The rear opening of a bioreactor's tower, 326 mm wide and 340 mm high, is closed by this panel, which also carries the mains and control parts; 300 are needed a year. From the middle of the opening's foot, seen from behind, it carries a 350 W, 0.76 kg supply with M4 threads at (±75, 197) and (±75, 247), a control board on M3 standoffs pressed into 4.2 mm holes at x 0 and ±80, heights 35 and 149, a C14 inlet of 27.5 x 47.5 mm at (125, 112), an M4 earth stud pressed into a 4 mm hole at (125, 152), two 16 mm bus sockets at (−120, 97) and (−120, 132), and four M8 gas valves at x ±26 and ±82, height 317. The tower's sides have 4.5 mm holes 11 mm in from the back, at heights 32 and 312; the electronics need cooling air, fingers must stay out, and the outside is wiped with ethanol.

A panel that carries mains parts should be earthed metal and come off with everything on it. I use 2 mm 304 stainless sheet, laser cut, with two bent flanges. At 325.4 x 339.4 mm it leaves 0.3 mm all round in the opening.

The flanges are 18 mm deep and lie against the tower's sides. Two millimetres of sheet would hold fewer than three turns of an M4 thread, so clinch nuts are pressed into 5.4 mm holes. At 11 mm from the outer face, these holes stay 4.3 mm clear of both the bend and the flange's edge.

Air enters through twelve slots centred 18 mm above the foot and leaves through twelve more at 293 mm, above the supply. Each group opens about 12 x 125 = 1,500 mm². The slots are 32 mm long but only 4 mm wide, too narrow for a finger.

CAD program (FreeCAD, mm):

```python
"""Back cover, seen from behind: y is the height above the bench, with the opening's foot at y = 118, and the outer face lies at z = 0."""

import FreeCAD as App
import Part
from FreeCAD import Vector

DECK_Z = 118
T, BEND_R, FLANGE, PLAY = 2, 2, 18, 0.3  # stainless sheet
TOWER_W = 330
TOWER_Z = 460
WALL_SCREW_IN = 11
WALL_SCREW_ZS = (150, 430)
GAS_INLET_Z = 435
SUPPLY_Z = 340
SUPPLY_SCREWS = [(x, y) for x in (-75, 75) for y in (-25, 25)]
BOARD_Z = 210
BOARD_HOLES = [(x, y) for x in (-80, 0, 80) for y in (-57, 57)]
INLET_AT, INLET_CUT, EARTH_AT, BUS_AT = (125, 230), (27.5, 47.5), (125, 270), [(-120, 250), (-120, 215)]  # IEC C14 and two M12 sockets
M4 = 4.5
M8 = 8.3
CLINCH_4 = 5.4
GAUGE_XS = (-82, -26, 26, 82)


def bent_block(w, low, high, top, radius):
    """Block from the flange ends up to top, with its two long upper edges rounded."""
    block = Part.makeBox(2 * w, high - low, top + FLANGE, Vector(-w, low, -FLANGE))
    edges = [e for e in block.Edges
             if abs(e.CenterOfMass.z - top) < 1e-4 and abs(abs(e.CenterOfMass.x) - w) < 1e-4]
    return block.makeFillet(radius, edges)


def holes(d, depth, *places):
    return [Part.makeCylinder(d / 2, depth, Vector(x, y, 0), Vector(0, 0, -1)) for x, y in places]


def slot(length, width, x, y):
    a, r = (length - width) / 2, width / 2
    p1, p2 = Vector(x - a, y + r, 0), Vector(x + a, y + r, 0)
    p3, p4 = Vector(x + a, y - r, 0), Vector(x - a, y - r, 0)
    outline = [
        Part.LineSegment(p1, p2),
        Part.Arc(p2, Vector(x + a + r, y, 0), p3),
        Part.LineSegment(p3, p4),
        Part.Arc(p4, Vector(x - a - r, y, 0), p1),
    ]
    return Part.Face(Part.Wire([c.toShape() for c in outline])).extrude(Vector(0, 0, -T))


def make_partition():  # the bent sheet with its clinch nut holes, before the other openings are cut
    w, low, high = TOWER_W / 2 - T - PLAY, DECK_Z + PLAY, TOWER_Z - T - PLAY
    wall = bent_block(w, low, high, 0, BEND_R + T).cut(bent_block(w - T, low, high, -T, BEND_R))
    return wall.cut([
        Part.makeCylinder(CLINCH_4 / 2, T, Vector(s * w, z, -WALL_SCREW_IN), Vector(-s, 0, 0))
        for s in (-1, 1) for z in WALL_SCREW_ZS
    ])


cuts = [
    slot(32, 4, x, y + dy)
    for y in (DECK_Z + 18, GAS_INLET_Z - 24)
    for x in (-100, -60, -20, 20, 60, 100)
    for dy in (-4.5, 4.5)
]

inlet = Part.makeBox(INLET_CUT[0], INLET_CUT[1], T,
                     Vector(INLET_AT[0] - INLET_CUT[0] / 2, INLET_AT[1] - INLET_CUT[1] / 2, -T))
cuts.append(inlet.makeFillet(1, [e for e in inlet.Edges if abs(e.Length - T) < 1e-4]))

cuts += holes(M4, T, *[(x, SUPPLY_Z + y) for x, y in SUPPLY_SCREWS])
cuts += holes(4, T, EARTH_AT)
cuts += holes(16.2, T, *BUS_AT)
cuts += holes(4.2, T, *[(x, BOARD_Z + y) for x, y in BOARD_HOLES])
cuts += holes(M8, T, *[(x, GAS_INLET_Z) for x in GAUGE_XS])

result = make_partition().cut(cuts).removeSplitter()
Part.show(result)
```
